Background: a servo motor's stator is a ring of twelve separate teeth, each wound before the ring closes. This is one sheet of one tooth. Radii are from the motor's axis.

- The closed ring is gripped by a frame with a 54 mm bore, 0.08 mm tight.
- The eight-pole rotor is 27.5 mm across and needs 0.45 mm of air. It gives about 0.85 T in the gap, at 333 Hz at top speed.
- Each tooth carries 55 turns of 0.6 mm wire over 0.15 mm liners.
- An end insulator has a 1.45 mm peg, 2.5 mm long, at radius 25.3 on the tooth's centreline.
- Neighbouring teeth must line up with each other when the ring closes.
- A 52 mm stack should hold together by itself before it is wound.
- Quantity: about 62 million a year.

Sixty-two million sheets a year call for a progressive die, with M400-50A strip 0.5 mm thick. The ring is 54.08 mm outside and 28.4 mm inside, which gives the grip and the air gap.

The tooth is 4 mm wide and carries about 1.3 T. The yoke is 2.8 mm deep behind the tooth and 2.0 mm at the seams, where half a pole's flux makes about 1.5 T. This leaves some 24 mm² on each side of the tooth for the 55 turns. Shoes of 0.7 mm at the tip widen the face toward the rotor.

A round tongue of 0.5 mm radius on one flank enters a groove 0.02 mm larger on the next segment, and lines the two up.

Two 1.2 mm dimples, half-sheared 0.25 mm deep, press into the sheet before, so the die stacks the pack itself. They lie on the tooth's centreline. The first sheet of each pack is a part of its own, with the dimples punched right through: it parts one pack from the next, and no bump stands out under an insulator. With 103 of the sheets drawn here it makes the 52 mm. A 1.6 mm hole takes the peg.

The part in FreeCAD (millimetres):

```python
"""Lamination. Two half-sheared dimples, which the die presses into the pits of the sheet before."""

import math
import FreeCAD as App
import Part
from FreeCAD import Vector

SLOTS = 12
STATOR_D, STATOR_BORE = 54, 28.4
SHRINK_FIT = 0.08  # the frame goes on at 200 C, 0.14 loose; in service it gives up 0.035 of the fit
SHEET_T = 0.5
HALF_PITCH = 180 / SLOTS
TOOTH_W, TOOTH_FROM, YOKE_FROM = 4, 15.2, 24.2
SHOE, SLOT_R = 0.7, 0.4
TONGUE_AT, TONGUE_R, TONGUE_PLAY = 26, 0.5, 0.02
DIMPLES, DIMPLE_D, DIMPLE_H, DIMPLE_FIT = [(17.5, 0), (22, 0)], 1.2, 0.25, 0.01  # they interlock each segment's sheets in the die
PEG_AT = 25.3
PEG_HOLE = 1.6


def polar(radius, degrees):
    return Vector(radius * math.cos(math.radians(degrees)), radius * math.sin(math.radians(degrees)), 0)


def outline(points):
    """A solid of the sheet's thickness through (x, y) or (x, y, corner radius)."""
    corners = [Vector(p[0], p[1], 0) for p in points]
    solid = Part.Face(Part.makePolygon(corners + corners[:1])).extrude(Vector(0, 0, SHEET_T))
    for x, y, radius in (p for p in points if len(p) == 3):
        middle = Vector(x, y, SHEET_T / 2)
        edge = min(solid.Edges, key=lambda e: e.CenterOfMass.distanceToPoint(middle))
        solid = solid.makeFillet(radius, [edge])
    return solid


def segment_blank():
    half, shoe = TOOTH_W / 2, TOOTH_W / 2 + SHOE
    outer, inner = (STATOR_D + SHRINK_FIT) / 2, STATOR_BORE / 2
    segment = Part.Wire([
        Part.Arc(polar(outer, -HALF_PITCH), polar(outer, 0), polar(outer, HALF_PITCH)).toShape(),
        Part.LineSegment(polar(outer, HALF_PITCH), polar(inner, HALF_PITCH)).toShape(),
        Part.Arc(polar(inner, HALF_PITCH), polar(inner, 0), polar(inner, -HALF_PITCH)).toShape(),
        Part.LineSegment(polar(inner, -HALF_PITCH), polar(outer, -HALF_PITCH)).toShape(),
    ])
    sheet = Part.Face(segment).extrude(Vector(0, 0, SHEET_T))
    slot = outline([(0, shoe), (TOOTH_FROM - SHOE, shoe), (TOOTH_FROM, half, SLOT_R), (YOKE_FROM, half, SLOT_R), (YOKE_FROM, YOKE_FROM), (0, YOKE_FROM)])
    sheet = sheet.cut(slot).cut(slot.mirror(Vector(0, 0, 0), Vector(0, 1, 0)))
    tongue = Part.makeCylinder(TONGUE_R, SHEET_T, polar(TONGUE_AT, HALF_PITCH))
    sheet = sheet.fuse(tongue).removeSplitter()
    # turned so that the cylinder's seam lies outside the sheet
    groove_at = polar(TONGUE_AT, -HALF_PITCH)
    groove = Part.makeCylinder(TONGUE_R + TONGUE_PLAY, SHEET_T, groove_at)
    groove.rotate(groove_at, Vector(0, 0, 1), -90)
    peg_hole = Part.makeCylinder(PEG_HOLE / 2, SHEET_T, Vector(PEG_AT, 0, 0))
    return sheet.cut(groove).cut(peg_hole)


sheet = segment_blank()
for x, y in DIMPLES:
    sheet = sheet.cut(Part.makeCylinder(DIMPLE_D / 2, DIMPLE_H, Vector(x, y, 0)))
    sheet = sheet.fuse(Part.makeCylinder((DIMPLE_D + DIMPLE_FIT) / 2, DIMPLE_H, Vector(x, y, SHEET_T)))

result = sheet.removeSplitter()
Part.show(result)
```
